This block forms four RJ45 sockets (IEC 60603-7, latch down, 13.97 mm pitch) on a 1.6 mm board and takes a 75 N pull on a plug's latch, all on one shoulder. In mm, y runs forward from two 3.25 board holes, 53.34 apart, and z starts 0.4 above the board. Into each port a wire carrier slides from the rear: at most 11.8 wide, z 1.1 to 12.15, front at y -3.5. Its foot is 12.95 wide, up to z 1.45, and stops at y -5.7; its two hooks need ledges at y 0.9, z 5.9 to 7.5. Its eight 0.5 wires, at 1.02 pitch, have noses at y 7.75 that rise from z 11.9 to about 12.5, and free ends that must rest at z 7.2. A metal cover, 58.6 x 20.6 inside with its top at z 13.05, puts 2 wide spring fingers into both sides of each mouth. Behind y -6.6 its ends step in to 58.1 apart, and at y -1.5 to 3 its clips, 0.2 thick, fold under the block at board level. Needed: 500,000 a year, wave soldered, UL 94 V-0.

The mouths open to the front and the carriers' chambers to the rear, so two slides can core them in an injection moulding of PBT-GF30 V-0. With 0.5° of draft, a mouth of 12 x 6.95 still measures 11.85 x 6.8 at the plug stops.

The latch shoulders face rearwards, so cores from the rear form them. Each face is about 1.2 x 0.8, and 75 N on one gives 78 MPa, against a strength of about 120 MPa for PBT-GF30.

A groove 2.6 high in each side wall gives the spring fingers room. Its end at y = 0.9 is also the ledge for the carrier's hook. The back wall is a comb whose slots narrow from 0.8 to 0.61, to lead the wires in. Its teeth are only 0.7 high, so that they fill. A hatch in the roof of each port lets the noses rise.

Two split pegs enter the board. The outer prong is plain and locates the block; the slimmer inner one bends and carries a barb that overhangs the hole by 0.09.

The part in FreeCAD (millimetres):

```python
"""Housing."""

import FreeCAD as App
import Part
from FreeCAD import Vector
from math import cos, radians, tan

LENGTH, DEPTH, HEIGHT = 59, 21, 13.25
FACE = DEPTH / 2
PORT_PITCH = 13.97
PORTS = [(i - 1.5) * PORT_PITCH for i in range(4)]
DIVIDERS = [-PORT_PITCH, 0, PORT_PITCH]
SEAT_Z = -0.4  # top of the host board
DRAFT = 0.5
PLAY, FIT = 0.02, 0.1  # where the shield is closed onto the housing; a side between mouldings
MOUTH_W, MOUTH_H, MOUTH_Z = 12, 6.95, 7
MOUTH_TOP, MOUTH_FLOOR = MOUTH_Z + MOUTH_H / 2, MOUTH_Z - MOUTH_H / 2
LATCH_W, LATCH_Z = 6.45, 2
KEY_W, KEY_Z = 4.06, 1
CATCH_Y = FACE - 2.4
STOP_Y, STOP_Z = CATCH_Y - 6.1, 5
BEAM_PITCH = 1.02
WAYS, FILLED = range(10), range(1, 9)  # a port has ten nose grooves; ways 1 to 8 take wires
PEG_X, PEG_D, PEG_Z, PEG_CHAMFER = 26.67, 3, -3.7, 0.35
PEG_HOLE, PEG_SHIFT = 3.25, 0.1  # the hole in a host board of 1.6, and how far the shank stands outward in it
BARB, BARB_W, BARB_Z, BARB_TIP = 0.09, 1.4, -2.4, 0.95  # BARB: how far it overhangs the hole
BARB_RAMP, BARB_ANGLE = 0.6, 11  # its back presses on the hole's lower edge and keeps the jack seated
NECK_X, FLARE = 1.3, 0.35  # a flat behind the barb softens its prong, and runs out in a flared root
SLIT_W, SLIT_R = 1.2, 0.4
SHEET = 0.2
BEND_R = 0.25
SETBACK = SHEET + BEND_R
FLAT_X = LENGTH / 2 - SETBACK
RELIEF = 0.3
CLIP_Y = (-1.5, 3)
STEP_Y = -6.6
SKIN = SHEET + PLAY
FRONT, REAR, UNDER, TOP = FACE - SKIN, SKIN - FACE, SKIN, HEIGHT - SKIN
END = LENGTH / 2 - SHEET - FIT
EDGE, LEAD_IN = 0.2, 0.12
RAIL_X, RAIL_NECK, RAIL_FRONT, PAD_X = 27.65, 0.6, 6.5, 27.3
SPINE_W, SPINE_Y, SPINE_Z = 0.7, -5.3, -0.25
WALL_Y = -2
WALL = 0.9
RAMP_Y, RAMP_L, RAMP_H = 7.6, 1.2, 0.3
GROOVE_W, GROOVE_H = 13.05, 2.6  # the fingers' roots wrap the grooves' edges and centre the shield within 0.03
GROOVE_Y = 0.9
GUIDE_Y, GUIDE_L = 7.95, 0.7
COMB_SLOT, COMB_TAPER = 0.8, 6  # slots and nose grooves narrow from the rear, to lead the wires in
COMB_H = 0.7  # low teeth that the resin fills
HATCH_W, HATCH_Y = 8.2, 1  # opening in the roof; its rear edge stops the wires' legs
BAY_W, BAY_Y = 13.15, -5.7
BAY_Z = 1.65
CHAMBER_W, CHAMBER_FLOOR, CHAMBER_TOP = 11.9, 1.1, 12.15
RECESS_W = 10.2
CORE_X, CORE_W, CORE_Z = 3.8, 4, (1.12, 2.6)
FLUTE_X, FLUTE_Y, FLUTE_W = END - 0.6, sum(CLIP_Y) / 2, 2.2
TOWER_W = CHAMBER_W - FIT
ARM_X, ARM_T, ARM_Z, ARM_H = TOWER_W / 2 - FIT, 0.8, 6.7, 1.6
HOOK = 0.43
WIRE = 0.5
WIRE_R = 0.6
LEG_Z = 11.65
BEAM_Z = LEG_Z - 2 * WIRE_R
BOW_Y = 5.3
BEAM_ANGLE, TIP_Y = 20, -3  # mated, it stays within the 13 to 24 degrees of FCC part 68 F
TIP_Z = BEAM_Z - (BOW_Y - TIP_Y) * tan(radians(BEAM_ANGLE))
COMB_Z = TIP_Z + (WALL_Y - WALL - TIP_Y) * tan(radians(BEAM_ANGLE)) - WIRE / 2 / cos(radians(BEAM_ANGLE))

ORIGIN, Z_AXIS = Vector(0, 0, 0), Vector(0, 0, 1)
UPRIGHT = App.Rotation(Vector(1, 0, 0), 90)


def beam_x(way):
    return (4.5 - way) * BEAM_PITCH


def across(y):
    """Placement of a plane in x and z; its normal points to the rear."""
    return App.Placement(Vector(0, y, 0), UPRIGHT)


def level(z):
    """Placement of a plane in x and y; its normal points up."""
    return App.Placement(Vector(0, 0, z), App.Rotation())


def patch(plane, left, right, low, high, length, taper=0):
    """A block on a rectangle of the plane; a negative taper widens it, with sharp corners."""
    inset = abs(length) * tan(radians(taper))
    first = (left, right, low, high)
    last = (left + inset, right - inset, low + inset, high - inset)
    if length < 0:
        first, last = last, first
    # a wedge grows along its own y, so it is stood upright on the plane
    block = Part.makeWedge(
        first[0], min(0, length), -first[3], -last[3], last[0],
        first[1], max(0, length), -first[2], -last[2], last[1],
    )
    block.Placement = plane.multiply(App.Placement(ORIGIN, UPRIGHT))
    return block


def pair(plane, left, right, low, high, length, taper=0):
    """Two such blocks, one at each side of x = 0."""
    return [
        patch(plane, left, right, low, high, length, taper),
        patch(plane, -right, -left, low, high, length, taper),
    ]


def band(plane, width, low, high, length, taper=0, x=0):
    """A block about x, between two heights of its plane."""
    return patch(plane, x - width / 2, x + width / 2, low, high, length, taper)


def prism(outline, path):
    """A block on a closed outline, along a vector."""
    return Part.Face(Part.makePolygon(outline + outline[:1])).extrude(path)


def round_top(block):
    """Rounds the two edges along y at the top of a block that is centred in y."""
    edges = [
        e for e in block.Edges
        if e.CenterOfMass.z > UNDER - 1e-5 and abs(e.CenterOfMass.y) < 1e-5
    ]
    return block.makeFillet(SLIT_R, edges)


def plug_cavity():
    """The room of one port that opens to the front."""
    steps = []
    for step in ((MOUTH_W, MOUTH_FLOOR, MOUTH_TOP), (LATCH_W, LATCH_Z, MOUTH_Z), (KEY_W, KEY_Z, MOUTH_Z)):
        steps.append(band(across(FRONT), *step, FRONT - WALL_Y, DRAFT))
        steps.append(band(across(FRONT - LEAD_IN), *step, -LEAD_IN, -45))
    room = steps[0]
    for step in steps[1:]:
        room = room.fuse(step)
    # plug stops
    for stop in pair(across(STOP_Y), LATCH_W / 2, MOUTH_W, LATCH_Z, STOP_Z, STOP_Y - WALL_Y, -DRAFT):
        room = room.cut(stop)
    # the keyway's floor ramps up behind the catch
    ramp = prism(
        [
            Vector(-KEY_W, RAMP_Y, KEY_Z),
            Vector(-KEY_W, RAMP_Y - RAMP_L, KEY_Z + RAMP_H),
            Vector(-KEY_W, WALL_Y, KEY_Z + 2 * RAMP_H),
            Vector(-KEY_W, WALL_Y, KEY_Z),
        ],
        Vector(2 * KEY_W, 0, 0),
    )
    room = room.cut(ramp)
    # grooves for the earth fingers; the insert's hooks catch at their ends
    return room.fuse(
        band(across(FRONT), GROOVE_W, MOUTH_Z - GROOVE_H / 2, MOUTH_Z + GROOVE_H / 2, FRONT - GROOVE_Y, DRAFT)
    ).removeSplitter()


def insert_chamber():
    """The room of one port that opens to the rear and takes its insert."""
    back = WALL_Y - WALL
    room = band(across(back), CHAMBER_W, CHAMBER_FLOOR, CHAMBER_TOP, back - REAR, -DRAFT)
    # bay for the insert's foot, whose edges run under the dividers
    room = room.fuse(band(across(REAR), BAY_W, SEAT_Z, BAY_Z, REAR - BAY_Y, DRAFT))
    # cores in the floor; their ends are the latch shoulders
    for x in (CORE_X, -CORE_X):
        room = room.fuse(band(across(back), CORE_W, *CORE_Z, back - CATCH_Y, DRAFT, x=x))
    # recess in the roof, in which the wires' legs flex
    room = room.fuse(
        band(across(back), RECESS_W, COMB_Z + COMB_H, CHAMBER_TOP, back - GUIDE_Y + GUIDE_L, DRAFT)
    )
    for way in WAYS:  # grooves that guide their noses
        room = room.fuse(
            band(
                across(GUIDE_Y - GUIDE_L), COMB_SLOT, MOUTH_TOP - EDGE, CHAMBER_TOP - FIT,
                -GUIDE_L, COMB_TAPER, x=beam_x(way),
            )
        )
    for way in FILLED:  # comb, on which the beams rest
        room = room.fuse(band(across(back), COMB_SLOT, COMB_Z, MOUTH_TOP, -WALL, COMB_TAPER, x=beam_x(way)))
    # windows through which the latch arms pass, bent
    for window in pair(
        across(back), ARM_X - ARM_T - HOOK - FIT, CHAMBER_W / 2,
        ARM_Z - ARM_H / 2 - 2 * FIT, COMB_Z + 2 * COMB_H, -WALL,
    ):
        room = room.fuse(window)
    return room.removeSplitter()


def peg():
    """The split peg at +x. Its plain outer prong lies close to the hole's wall; its inner one bends and carries the barb."""
    crest, back = PEG_HOLE / 2 + BARB, BARB_Z + BARB_RAMP
    length = UNDER - PEG_Z
    narrowing = length * tan(radians(DRAFT))
    barb_r = crest - BARB  # round, like the hole
    barb = (
        Part.makeCylinder(barb_r, BARB_Z - PEG_Z, Vector(-BARB, 0, PEG_Z))
        .fuse(
            Part.makeCone(
                barb_r, barb_r - BARB_RAMP * tan(radians(BARB_ANGLE)), back - BARB_Z, Vector(-BARB, 0, BARB_Z)
            )
        )
        .common(Part.makeBox(PEG_D, BARB_W, HEIGHT, Vector(-PEG_D, -BARB_W / 2, -HEIGHT / 2)))
    )
    shank = Part.makeCone(PEG_D / 2 - narrowing, PEG_D / 2, length, Vector(PEG_SHIFT, 0, PEG_Z))
    shank = shank.makeChamfer(PEG_CHAMFER, [min(shank.Edges, key=lambda e: e.CenterOfMass.z)])
    root = Part.makeCone(PEG_D / 2 - PLAY, PEG_D / 2 + FLARE, FLARE, Vector(PEG_SHIFT, 0, UNDER - FLARE))
    neck = round_top(patch(across(PEG_D), -PEG_D, -NECK_X, PEG_Z, UNDER, 2 * PEG_D))
    # its lead-in runs across the prong
    lead_in = prism(
        [
            Vector(-crest - PLAY, -PEG_D, BARB_Z),
            Vector(-crest - PLAY, -PEG_D, PEG_Z),
            Vector(-BARB_TIP, -PEG_D, PEG_Z),
        ],
        Vector(0, 2 * PEG_D, 0),
    )
    slit = round_top(
        prism(
            [
                Vector(-SLIT_W / 2, -PEG_D, PEG_Z),
                Vector(SLIT_W / 2, -PEG_D, PEG_Z),
                Vector(SLIT_W / 2 - narrowing, -PEG_D, UNDER),
                Vector(narrowing - SLIT_W / 2, -PEG_D, UNDER),
            ],
            Vector(0, 2 * PEG_D, 0),
        )
    )
    return (
        shank.fuse(root)
        .rotated(Vector(PEG_SHIFT, 0, 0), Z_AXIS, 90)  # the cones' seams fall in the slit
        .cut(neck)
        .fuse(barb)
        .cut(lead_in)
        .cut(slit)
    )


underside = level(UNDER)
top_end = END - (TOP - UNDER) * tan(radians(DRAFT))
housing = prism(
    [
        Vector(-END, FRONT, UNDER),
        Vector(END, FRONT, UNDER),
        Vector(top_end, FRONT, TOP),
        Vector(-top_end, FRONT, TOP),
    ],
    Vector(0, REAR - FRONT, 0),
)
housing = housing.makeChamfer(
    EDGE,
    [e for e in housing.Edges if e.CenterOfMass.z > TOP - 1e-5 or e.CenterOfMass.y > FRONT - 1e-5],
)

# rebates for the shield's tongues
for rebate in pair(underside, FLAT_X - PLAY, LENGTH / 2, -FACE, STEP_Y + RELIEF, HEIGHT, -DRAFT):
    housing = housing.cut(rebate)

# stand-off rails
for rail in (
    pair(underside, RAIL_X, FLAT_X - PLAY, REAR, CLIP_Y[0] - RELIEF, SEAT_Z - UNDER)
    + pair(underside, RAIL_X, RAIL_X + RAIL_NECK, REAR, RAIL_FRONT, SEAT_Z - UNDER)
):
    housing = housing.fuse(rail)

# pads over which the shield's clips close
for pad in pair(underside, PAD_X, FLAT_X - PLAY, CLIP_Y[0] - RELIEF, CLIP_Y[1], SEAT_Z + SHEET - UNDER):
    housing = housing.fuse(pad)

# ribs between the ports
for x in DIVIDERS:
    housing = housing.fuse(band(underside, SPINE_W, REAR, SPINE_Y, SPINE_Z - UNDER, x=x))
housing = housing.removeSplitter()

right_peg = peg().translated(Vector(PEG_X, 0, 0))
housing = housing.fuse(right_peg).fuse(right_peg.rotated(ORIGIN, Z_AXIS, 180))

# flute behind one clip, which keeps the gate's scar off the shield
for length in (HEIGHT, -HEIGHT):
    housing = housing.cut(
        patch(underside, FLUTE_X, LENGTH / 2, FLUTE_Y - FLUTE_W / 2, FLUTE_Y + FLUTE_W / 2, length, -DRAFT)
    )

cavity, chamber = plug_cavity(), insert_chamber()
for x in PORTS:
    housing = housing.cut(cavity.translated(Vector(x, 0, 0))).cut(chamber.translated(Vector(x, 0, 0)))

# hatches under the shield, into which the wires' noses rise
roof = level(TOP)
for x in PORTS:
    housing = housing.cut(band(roof, HATCH_W, HATCH_Y, GUIDE_Y, CHAMBER_TOP - 2 * FIT - TOP, x=x))

result = housing.removeSplitter()
Part.show(result)
```
